A welded radial fan wheel circulates hot nitrogen in an oven. This part covers the blades on the inlet side and ties them together.

Interfaces, from the wheel's axis and the blades' front edges:
- twelve flat blades, 1.52 mm thick and 30° apart, reaching from 81 to 124 mm radius, to be welded on;
- a fixed inlet mouth, 150 mm outside and flared on a 9 mm radius out to the wall's far face, 8.9 mm ahead of the blades, that reaches through the part into the wheel;
- a fixed wall 7.7 mm ahead of the blades.

Keep 4 mm clear of everything fixed. The wheel runs at 2,800 rpm in gas of 350 °C, briefly 450 °C, and is balanced after welding. Sixty wheels a year.

All the blade edges lie in one plane, so a flat ring is enough. A curved cover would guide the gas a little better, but needs a spinning tool and shaped blades.

The hole is 160 mm, which leaves 5 mm round the inlet mouth's straight end and 4.7 mm where it flares. The outside is 250 mm, 1 mm beyond the blade tips for a weld. At 1.52 mm thick, the ring stays 6.2 mm from the wall ahead.

Spinning loads are light. At 2,800 rpm the ring's own mass gives about 10 N/mm² at the hole's edge, and half of the blades' pull adds about 4. 304 bears that at 450 °C.

Laser cutting makes both circles in one setting, so they are concentric and little balancing is left for later.

CAD program (OpenSCAD, mm):

```openscad
// Fan shroud.

$fn = 192;

T = 1.52;
FAN_D = 250;
FAN_EYE = 160;

outside = FAN_D;
bore = FAN_EYE;
thickness = T;
eps = 0.01;

module ring() {
    difference() {
        cylinder(d = outside, h = thickness);
        translate([0, 0, -eps])
            cylinder(d = bore, h = thickness + 2 * eps);
    }
}

ring();
```
